- Keeps splashed water out of a robot's electronics box, between its rim and a screwed-on deck.
- Datum: middle of the box; x across, y along.
- The deck is a flat plate that rests on hard stops, which leave a gap of 2 mm above the rim.
- Side rims: bare sheet edges 2.5 mm thick, outer faces at x = ±105.
- End rims: flanges from y = ±103.5 to ±122.5, their bend rounded by 5 mm at the inner edge. The front one is missing between x = ±39, where a rubber lip stands almost level with the rim. The lip is 1.5 mm thick, lies against the inside of the front wall at y = -103.5, and ends at x = ±49.
- M4 screws pass at (±52, ±116), into nuts fixed under the flanges; the nearest hard stop is 15 mm away.
- Bulkheads stand beyond |y| = 131.
- It stays on the deck when that is lifted for repair.
- Use: -5 to 40 °C, rain and splashes. Number: 150 a year.

The hard stops fix the gap, and spacers do so at the M4 screws, so thickness alone decides the squeeze. Foam of 3 mm in a 2 mm gap is pressed by a third once the deck lies on the stops.

I choose closed-cell foam, since its cut edges will not soak up water, with adhesive on the deck side. A steel-rule die cuts it in one piece, so there are no joints at the corners to leak.

The outside is 210 x 246 mm. The side strips are 7 mm wide: the sheet edge needs only 2.5, and the other 4.5 mm lie inward, to give the adhesive some hold and keep the edge covered where the deck sits too far out. On the opposite side the foam then moves in over the sheet edge, but the 0.4 mm of play at the screws still leaves 2.1 mm covered. The end strips are 23 mm wide and cover the whole flange, and they run straight on over the gap at the front, where the lip backs them. At the lip's ends foam alone would leak: the flange's rounded bend falls away from it, and leaves a groove about 2 mm wide and 4 mm deep that leads round each end into the box. So I have both grooves filled with sealant, level with the rim, from x = ±39 to ±49. It must set before the deck goes on, or it will glue the foam to the rim and tear it when the deck is lifted. Holes of 5 mm would let the M4 screws through without dragging the foam. But with nothing hard in the 2 mm gap, and the nearest stop 15 mm away, the screws would bend the flange up and crush the foam when tightened. So the holes are 8 mm wide, and each takes an aluminium spacer 8 mm across and 2 mm thick, with a bore of 4.3 mm. Contact adhesive round its edge holds the spacer in the foam, so that it lifts off with the deck. Between each hole and the flange's bend, 3.5 mm of foam still lies on flat metal.

CAD program (CadQuery, mm):

```python
"""Deck gasket. Closed-cell foam on the tub's rim, squeezed by a third once the deck lies on the bulkheads"""

import cadquery as cq

TUB_X = 105
TUB_Y = 106
DECK_GASKET = 3
DECK_SPOTS = [(x, end * (TUB_Y + 10)) for end in (-1, 1) for x in (-52, 52)]


def rounded(width, length, radius):
    """A block as thick as the gasket, with rounded corners and its top at z = 0."""
    return (
        cq.Workplane("XY", origin=(0, 0, -DECK_GASKET))
        .rect(width, length)
        .extrude(DECK_GASKET)
        .edges("|Z")
        .fillet(radius)
    )


gasket = (
    rounded(2 * TUB_X, 2 * (TUB_Y + 17), 2)
    .cut(rounded(2 * (TUB_X - 7), 2 * (TUB_Y - 6), 4))
    .faces(">Z")
    .workplane(origin=(0, 0, 0))
    .pushPoints(DECK_SPOTS)
    .hole(8)  # room for hard spacers, 8 x 2, round the M4 screws
)

result = gasket
```
